Both sides of a robot's forearm are open and must be closed over moving parts. Datum: the wrist axis at the left side face; x toward the tool, z up, heights outward from the face.

- The side face is 96 high, from x = −178 to a round end of radius 48 about the datum.
- M3 threads, 7.5 deep, at (x, z) = (41, 0), (−57, ±41) and (−171, −41). The right side has this pattern turned half round the forearm's centreline.
- Left: a cable reel and guide, 17.5 high, around the wrist axis; a motor's end, 35 square and 7.5 high, at (−138, 20), with plugs and leads.
- Right: a belt drive, 17.5 high, between the wrist axis and that motor.
- The forearm turns about its centreline, 44 inside the face; stay within 85 of that line, to clear the robot's turret when the elbow is fully bent.
- IP40, dry, knocks only. 2,000 a year, two to a robot.

Since the right side repeats the left after a half turn, one shape can close both, and one mould makes all 2,000. ABS with a 2 mm wall suits a light cover that only sees knocks.

The cover stands 21 mm out, which leaves 19 mm inside: 1.5 mm over the reel and over the belt drive. A raised cap adds 7 mm of room over the motor's end and its leads. On the right side the same cap lies low and does no harm. Even at the cap, the cover stays within about 83 mm of the centreline. The upper edges are bevelled.

Three of the screw seats lie 14 mm up, in wells, so M3 × 20 screws have 6 mm of thread. At (−171, −41) the bevel would cut such a seat short: 1.7 mm would be left outward of the screw's axis, where the head needs 2.85 mm, so the edge could break under it. This one seat therefore lies 12 mm up, which leaves 3.2 mm, and takes an M3 × 16 screw, with 4 mm of thread; an M3 × 20 would reach 8 mm down, past the end of the 7.5 mm thread. Three of the bosses are tied to the side wall by ribs, and their feet are filleted at 0.75 mm. The cap also meets the cover in a fillet, and the side walls lean in to leave the mould.

CAD program (CadQuery, mm):

```python
"""Forearm cover. The origin lies on the forearm's centreline, 44 inside the brief's datum; Y points outward, Z up."""

import math
import cadquery as cq

CLEAR = {2.5: 2.7, 3: 3.4, 4: 4.5, 5: 5.5, 6: 6.6, 8: 9, 10: 12}
BUTTON_HEAD = {3: (5.7, 1.65, 2), 4: (7.6, 2.2, 2.5), 5: (9.5, 2.75, 3)}  # diameter, height, key
FORK_BACK = -178.5
FORK_R = 48
FORK_HALF = 44
SIDE_H, SIDE_BEVEL, BUMP_H, SIDE_WALL = 21, (11, 8.5), 7, 2  # bevel: its height and its width
BUMP_FOOT, BOSS_ROOT = 1, 0.75  # fillets round the raised cap, and round the cover's bosses
BUMP = [(-127, 21.5, 25.5), (-167, 37, 10), (-167, 6, 10)]  # circles round which the raised cap runs
SIDE_SCREWS, SIDE_SEAT = [(41, 0), (-57, 41), (-57, -41), (-171, -41)], 14
CORNER_SEAT = 12  # of the last of these screws, where the bevel would cut a higher seat short


def turned(points, x, z):
    """The solid that an outline of (radius, height over the rim) sweeps about a screw's axis at x, z."""
    return (
        cq.Workplane("XY", origin=(x, FORK_HALF, z))
        .polyline(points)
        .close()
        .revolve(360, (0, 0, 0), (0, 1, 0))
    )


def band(circles, y, inset=0):
    """The outline at y that runs anticlockwise round circles (x, z, r), drawn in by inset."""
    normals = []
    for a, b in zip(circles, circles[1:] + circles[:1]):
        lean = round((a[2] - b[2]) / math.dist(a[:2], b[:2]), 10)
        normals.append(math.atan2(b[1] - a[1], b[0] - a[0]) - math.acos(lean))

    def spot(c, t):
        return c[0] + (c[2] - inset) * math.cos(t), c[1] + (c[2] - inset) * math.sin(t)

    wire = cq.Workplane("XZ", origin=(0, y, 0))
    for i, (c, start, end) in enumerate(zip(circles, normals[-1:] + normals, normals)):
        turn = (end - start) % math.tau
        wire = wire.lineTo(*spot(c, start)) if i else wire.moveTo(*spot(c, start))
        wire = wire.threePointArc(spot(c, start + turn / 2), spot(c, end))
    return wire.close().val()


def slot(a, b, width):
    """End circles of a slot from a to b."""
    return [(*a, width / 2), (*b, width / 2)]


def stack(circles, rows):
    """A drafted solid through rows (height, inset, edge radius) of one outline."""
    body = cq.Workplane(obj=cq.Solid.makeLoft([band(circles, h, inset) for h, inset, _ in rows], True))
    for h, _, r in rows:
        if r:
            body = (
                body.edges()
                .filter(lambda e: all(abs(e.positionAt(t).y - h) < 1e-4 for t in (0, 0.5, 1)))
                .fillet(r)
            )
    return body


def new_edges(body, *parts):
    """The edges of body that lie on no edge of its parts."""
    old = cq.Compound.makeCompound([e for part in parts for e in part.edges().vals()])
    return body.edges().filter(
        lambda e: cq.Vertex.makeVertex(*e.positionAt(0.5).toTuple()).distance(old) > 1e-3
    )


def blended(a, b, r):
    """Two bodies as one, with a fillet where they meet."""
    return new_edges(a.union(b), a, b).fillet(r)


def skin(w):
    """The cover's outer form, drawn in by a wall w."""
    r, corner, (high, wide) = FORK_R - 0.4, 12, SIDE_BEVEL
    top, back = FORK_HALF + SIDE_H - w, FORK_BACK + corner
    plate = stack(
        [(0, 0, r), (back, r - corner, corner), (back, corner - r, corner)],
        [
            (FORK_HALF - bool(w), w, 0),
            (top - high + 0.65 * w, 0.3 + w, 6 - w),
            (top, wide + 0.5 * w, 4 - w),
        ],
    )
    # on the left side, the raised cap lies over the motor's end and its plugs
    cap = stack(
        BUMP,
        [
            (FORK_HALF + 2, w + 0.8, 0),
            (top - 1, w + 1.6, 4 - w),
            (top + BUMP_H, 5.5 + 0.6 * w, 3.5 - w),
        ],
    )
    return blended(plate, cap, BUMP_FOOT + w)


def forearm_cover():
    well, hole, seat = BUTTON_HEAD[3][0] / 2 + 0.5, CLEAR[3] / 2, SIDE_SEAT
    form, inside = skin(0), skin(SIDE_WALL)

    # tie the bosses to the wall
    room = inside
    for x, z in SIDE_SCREWS[:3]:
        rib = stack(
            slot((x, z), (x + 8 * (z == 0), 1.2 * z), 7),
            [(FORK_HALF - 2, 0, 0), (FORK_HALF + SIDE_SEAT - 2, -0.3, 0)],
        )
        room = room.cut(rib, clean=False)

    for x, z in SIDE_SCREWS:
        boss = turned(
            [
                (0, -2),
                (well + 1.5 - seat / 20, -2),
                (well + 1.7, seat),
                (well + 2.4, seat + 30),
                (0, seat + 30),
            ],
            x,
            z,
        )
        room = room.cut(boss, clean=False)

    roots = new_edges(room, inside).filter(lambda e: e.positionAt(0.5).y > FORK_HALF - 0.9)
    cover = form.cut(roots.fillet(BOSS_ROOT))

    for x, z in SIDE_SCREWS:
        low = CORNER_SEAT if (x, z) == SIDE_SCREWS[-1] else seat  # the corner's well is deeper
        cover = cover.cut(turned([(0, low), (well, low), (well + 0.6, low + 30), (0, low + 30)], x, z))
        cover = cover.cut(turned([(0, -1), (hole + (seat + 1) / 80, -1), (hole, seat), (0, seat)], x, z))
    return cover


result = forearm_cover()
```
